Design the right foot of a 150 g walking robot that stands on one foot at a time. Datum: the middle of the foot's roll axis, which runs fore and aft 3.175 mm above the floor.

The foot rolls ±28° on an ankle bar, 6.35 mm in diameter and 31.67 mm long. A journal of 3.78 mm diameter and 4.2 mm length sticks out of each end of the bar. The journals are screwed in from outside once the foot is in place.

A rod tilts the foot with about 1 N through a ball stud. The stud has a 2-56 thread 4.8 mm long, points forward, and seats 23.2 mm ahead of the datum and 22.9 mm outward.

At full tilt the robot's weight comes down between 1.2 mm inside and 6.4 mm outside the axis, and up to 15 mm ahead or behind. With both feet flat, the other foot's side begins 12.7 mm inward. Outward there is room for 32 mm. Volume is 600 a year.

The weight wanders, so the foot needs widely spread corners more than area. I mill it from 6.35 mm 6061 plate, so that with the axis at half thickness the sole lies on the floor, and nickel plate it.

Two prongs hold the journals and reach 11.7 mm inward. They are the inner support points too, 10 mm beyond the weight's innermost place, and stay 1 mm short of the other foot's side. Toe and heel spread outward to 26.7 mm and lie 23.2 mm ahead and 27.6 mm behind, at least 8 mm past the weight.

The fork is 31.8 mm wide for the 31.67 mm bar. One 3.9 mm drill goes through both prongs from the front, which keeps the bores in line and lets the journals enter from outside. The prongs are 4.34 mm thick, so the journals end just inside them.

Two windows lighten the plate. The stud's hole goes into the toe's front edge and runs out at its outer edge.

CAD program (build123d, mm):

```python
"""Right foot."""

from build123d import *

UNC2 = 2.184
LEAD_IN = 0.3
FOOT_T, FOOT_FORK, FOOT_PRONG, FORK_ROOT = 6.35, 31.8, 4.34, 4.6
FOOT_TOE, FOOT_HEEL = -23.2, 27.6
PRONG_TIP, PRONG_CROWN = -11.68, 1.1
FOOT_BORE = 3.9  # stock drill for 0.153 in
FOOT_STUD_Y, FOOT_STUD_DRILLED = 22.9, 9  # the stud's hole runs out of the toe's outer edge
FORK_IN, FORK_OUT, PRONG_END = FOOT_FORK / 2, FOOT_FORK / 2 + FOOT_PRONG, PRONG_TIP + PRONG_CROWN
FOOT_OUTLINE = [(-FORK_OUT, PRONG_END, 0), (-FORK_IN, PRONG_END, 0), (-FORK_IN, FORK_ROOT, 1.6), (-8.1, 9.8, 25), (8.1, 9.8, 25),
                (FORK_IN, FORK_ROOT, 1.6), (FORK_IN, PRONG_END, 0), (FORK_OUT, PRONG_END, 0), (FORK_OUT, 13.9, 26), (FOOT_HEEL, 21.9, 0), (FOOT_HEEL, 28.2, 1),
                (16.2, 16, 31), (-11.8, 16, 31), (FOOT_TOE, 28.2, 1), (FOOT_TOE, 20.7, 0), (-FORK_OUT, 10.1, 56)]
FOOT_WINDOWS = [[(-16.6, 8.5, 1.6), (-6.7, 11.6, 1.6), (-6.7, 14.7, 1.6), (-12.4, 15.7, 20), (-19.5, 20.6, 1.6)],
                [(5.8, 12.9, 1.6), (16.8, 7.8, 1.6), (19.1, 16.7, 1.6)]]
SIDES = (-1, 1)  # front, rear


def outline(corners):
    """A polygon whose corners are rounded, each with its own radius."""
    with BuildSketch() as shape:
        Polygon(*[corner[:2] for corner in corners], align=None)
        for x, y, radius in corners:
            if radius:
                fillet(shape.vertices().sort_by_distance((x, y, 0))[0], radius)
    return shape.sketch


with BuildPart() as foot:
    with BuildSketch():
        add(outline(FOOT_OUTLINE))
        for s in SIDES:  # the prongs' crowned tips
            with BuildLine():
                tip = ThreePointArc((s * FORK_IN, PRONG_END), (s * (FORK_IN + FOOT_PRONG / 2), PRONG_TIP), (s * FORK_OUT, PRONG_END))
                Line(tip @ 1, tip @ 0)
            make_face()
        for window in FOOT_WINDOWS:
            add(outline(window), mode=Mode.SUBTRACT)
    extrude(amount=FOOT_T / 2, both=True)
    with Locations(Location((-FORK_OUT, 0, 0), (0, -90, 0))):
        CounterSinkHole(FOOT_BORE / 2, FOOT_BORE / 2 + LEAD_IN, counter_sink_angle=90)
    with Locations(Location((FOOT_TOE, FOOT_STUD_Y, 0), (0, -90, 0))):
        Hole(UNC2 / 2, FOOT_STUD_DRILLED)

result = foot.part
```
